Print and handwriting on a column's labels have to survive wiping with methanol and acetonitrile while staying readable. The labelled tube is 6.8 mm across. From the rear face of the outlet nut, one label lies at 1 to 21 mm and a longer one at 22 to 97 mm; the first, and at least 25 mm of the second, need cover. The column lies in an oven at up to 60 °C with 20 mm of room across, and 5,000 a year are made.

A clear cover that goes on after the writing suggests film: polyester, 0.1 mm thick plus 0.02 mm of adhesive, die-cut as a rectangle 52 mm by about 30 mm. Placed from 1 to 53 mm, it covers the whole first label and 31 mm of the second without touching the nut.

The film sticks to the labels round one half of the tube and closes on itself as a loop. The sides of the loop have straight runs of 2.6 mm, and the ends lap over one such run. The seam is thus film on film and flat, so the film's own bend doesn't peel it open. The far side of the loop stands about 2.7 mm off the labels. Overall it is 9.7 mm tall, well inside the oven's 20 mm.

The part in build123d (millimetres):

```python
"""Clear sleeve. A loop of film that sticks to the labels on one side and stands off them on the other.

Z is the tube's axis. z = 0 is the sleeve's end by the outlet nut, 1 mm from the nut's rear face, and +z points away from the nut.
"""

from build123d import *

TUBE_D = 6.35
FILM_T, ADHESIVE_T = 0.1, 0.02
PLY = FILM_T + ADHESIVE_T
LABEL_RADII = [TUBE_D / 2 + half * PLY / 2 for half in range(3)]  # inside each half turn
SLEEVE_RADII = [LABEL_RADII[-1] + FILM_T + half * PLY / 2 for half in range(2)]
SLEEVE_L = 52
SLEEVE_SLACK = 2.6
radii = SLEEVE_RADII
length = SLEEVE_L
slack = SLEEVE_SLACK

with BuildPart() as film:
    with BuildSketch():
        with BuildLine():
            at, way = Vector(-radii[0] - FILM_T / 2, slack), Vector(0, -1)
            for radius in [*radii, None]:
                if slack:
                    at = Line(at, at + way * slack) @ 1
                if radius:
                    at, way = JernArc(at, way, radius + FILM_T / 2, 180) @ 1, -way
        trace(line_width=FILM_T)
    extrude(amount=length)

result = film.part
```
